Between a gearmotor and the plastic sprocket of a small tracked robot goes one part, 6,000 a year. All positions count from the motor's mounting face.

- Motor shaft: 5 mm, ending at 14 mm, with a flat 2 mm off its axis from 3 mm onward. A fixed wall and the motor's boss end at 2 mm.
- The sprocket's inner face must bear on a ring about 11 mm across at 23.0 mm.
- Beyond it the sprocket has a socket 8.08 mm across, with two flats 6.08 mm apart, ending at 33.5 mm. The part must not touch the socket's floor.
- An M3 screw from outside clamps the sprocket with 330 N. Its tip stops at 28.5 mm.
- Stall torque 0.24 N m. Side load 11.7 N, at worst 48 mm from the face.
- Customers fit and remove it with a hex key, and set its position along the shaft.

Two M3 threads that customers will tighten more than once rule out plastic. Steel would add weight for no need, as the side load makes less than 10 MPa at the root of the nose. 6061 bar, 12 mm, turns quickly.

The body is 11 mm across and 20.5 mm long, so it starts 0.5 mm clear of the wall and ends in the shoulder at 23.0 mm. A 5 mm bore, 13 mm deep, takes the shaft with 1.5 mm to spare, so when the sprocket is lined up, the wall, 0.5 mm away, stops the part before the shaft's end does. An M3 cross hole, 6.5 mm from the end, lets a grub screw bear on the shaft's flat. The wall there is 3 mm, which gives six turns of thread.

The nose is 8 mm across with milled flats 6 mm apart. It is 10.2 mm long and stops 0.3 mm short of the socket's floor, so the screw clamps the sprocket on the shoulder. Its M3 thread runs 7 mm deep, past the screw's tip.

The model, in build123d:

```python
"""Coupling; z = 0 is the end toward the motor, 2.5 mm from the motor's mounting face."""

from build123d import *

SHAFT_D = 5
COUPLING_D = 11
COUPLING_L = 20.5
CHAMFER = 0.4
COUPLING_BORE_L = 13
NOSE_D, NOSE_FLATS, NOSE_L = 8, 6, 10.2
NOSE_THREAD_L, NOSE_DRILL_L, M3_CORE = 7, 9, 2.5
GRUB_Z = 6.5
UP = (Align.CENTER, Align.CENTER, Align.MIN)

end = COUPLING_L + NOSE_L
with BuildPart() as coupling:
    Cylinder(COUPLING_D / 2, COUPLING_L, align=UP)
    Cylinder(NOSE_D / 2, end, align=UP)
    rims = coupling.edges().filter_by(GeomType.CIRCLE).sort_by(Axis.Z)
    chamfer([rims[0], rims[-1]], CHAMFER)
    with Locations((0, 0, COUPLING_L)):
        with GridLocations(NOSE_FLATS + NOSE_D, 0, 2, 1):
            Box(NOSE_D, COUPLING_D, NOSE_L, align=UP, mode=Mode.SUBTRACT)
    with Locations(Plane.XY.reverse()):
        CounterSinkHole(SHAFT_D / 2, SHAFT_D / 2 + CHAMFER, COUPLING_BORE_L, 90)
    with Locations((0, 0, end)):
        Hole(1.5, NOSE_THREAD_L)  # M3
        Hole(M3_CORE / 2, NOSE_DRILL_L)
    with Locations(Plane.YZ.offset(COUPLING_D / 2) * Pos(0, GRUB_Z)):
        Hole(1.5, COUPLING_D / 2)  # M3

result = coupling.part
```
